Each jaw of a parallel gripper needs a plate that carries two gripping pins, which the setter moves to suit the work: flat-sided blocks from 15 to 152, rounds from 20 to 32.

Datum: the gripper's centre, jaws open. The jaw's underside runs from 16.5 to 56 out and is 24 wide. It has M6 threads at 29 and 49 on the centre line, and holes for 5 mm dowels at 39, 7 either side. Each jaw closes by 10, toward its twin.

The pins have M8 studs 10 long, hexagon collars 12 across flats and shanks of 10. They hang 43 below the plate. The grip is 450 N a jaw, possibly at the pins' tips. Nothing else may project below. Wet chips are normal. 800 a year.

The setting range becomes a row of hole pairs. A pair at distance x grips blocks from 2(x - 15) to 2(x - 5), a span of 20. Stepping by 8 moves that span by 16, so settings overlap. Nine pairs from 21 to 85 cover 12 to 160.

Holes 8 apart in one line would touch, so the pairs alternate between 30 and 44 apart. The innermost is 16 apart and cradles the rounds.

The outline, 79 x 60, just contains every collar. It starts 13 from the centre, which leaves 6 between closed plates. At 12 thick, the weakest row outside the jaw sees 450 N x 49 mm / 1,056 mm³ = 21 MPa.

Screw heads sink into 6 mm counterbores below, and press-fit dowels place the plate. Their holes are reamed to 4.99, which is 0.014 to 0.022 under an m6 dowel, since a drill alone can't hold a press fit. At 4.97 they would be 0.034 to 0.042 under it, too tight to press into steel. C45 gives durable threads. It is sawn from bright flat bar, drilled and reamed on the mill, tumbled to take off burrs and sharp edges, and blackened.

CAD program (build123d, mm):

```python
"""Finger plate. The pins are set to suit blocks up to 152. The innermost pair grips rounds of 18 to 34. x = 0 is the gripper's centre, z = 0 the plate's underside."""

from build123d import *

CLEAR = {3: 3.4, 4: 4.5, 5: 5.5, 6: 6.6, 8: 9, 10: 11, 16: 17.5}
COUNTERBORE = {5: 9.5, 6: 11, 8: 14}
DOWEL_PRESS = 0.01
DOWEL = 5
JAW_DOWELS = (39, 14)
JAW_HOLES = (29, 49)
FINGER_IN, FINGER_OUT, FINGER_W, FINGER_T = 13, 92, 60, 12
FINGER_HOLES = [(21 + 8 * k, span) for k, span in enumerate((16, 30, 44, 30, 44, 30, 44, 30, 44))]  # pairs: from the middle, and apart
PIN_THREAD = 8
X, Y, Z = Vector(1, 0, 0), Vector(0, 1, 0), Vector(0, 0, 1)
HANGING = (Align.CENTER, Align.CENTER, Align.MAX)


def about(middle, span):
    return middle - span / 2, middle + span / 2


def facing(point, out, along=None):
    """A place whose z points along out and whose x along the second direction."""
    return Plane(point, x_dir=along or (Y if abs(out.X) > 0.5 else X), z_dir=out).location


def seats(out, x, y, z, along=None):
    """Places on a grid that face out; each coordinate is one number or several."""
    xs, ys, zs = ([v] if isinstance(v, (int, float)) else v for v in (x, y, z))
    return [facing((a, b, c), out, along) for a in xs for b in ys for c in zs]


def sunk(places, depth):
    return [p * Pos(0, 0, -depth) for p in places]


def brick(x, y, z, mode=Mode.ADD):
    """A box between three pairs of coordinates."""
    with Locations((min(x), min(y), min(z))):
        Box(abs(x[1] - x[0]), abs(y[1] - y[0]), abs(z[1] - z[0]), align=Align.MIN, mode=mode)


def drill(places, d, depth):
    with Locations(places):
        Cylinder(d / 2, depth, align=HANGING, mode=Mode.SUBTRACT)


def counterbore(places, d, above, under):
    """A clearance hole under each screw's seat, and room for its head above."""
    drill(places, CLEAR[d], under)
    drill(sunk(places, -above), COUNTERBORE[d], above)


FINGER_DOWEL_SEATS = seats(Z, JAW_DOWELS[0], about(0, JAW_DOWELS[1]), FINGER_T)
FINGER_SEATS = [s for x, span in FINGER_HOLES for s in seats(Z, x, about(0, span), FINGER_T)]

with BuildPart() as part:
    brick((FINGER_IN, FINGER_OUT), about(0, FINGER_W), (0, FINGER_T))
    drill(FINGER_SEATS, PIN_THREAD, FINGER_T)
    drill(FINGER_DOWEL_SEATS, DOWEL - DOWEL_PRESS, FINGER_T)  # reamed, to press in m6 dowels
    counterbore(seats(-Z, JAW_HOLES, 0, FINGER_T / 2), 6, FINGER_T / 2, FINGER_T / 2)

result = part.part
```
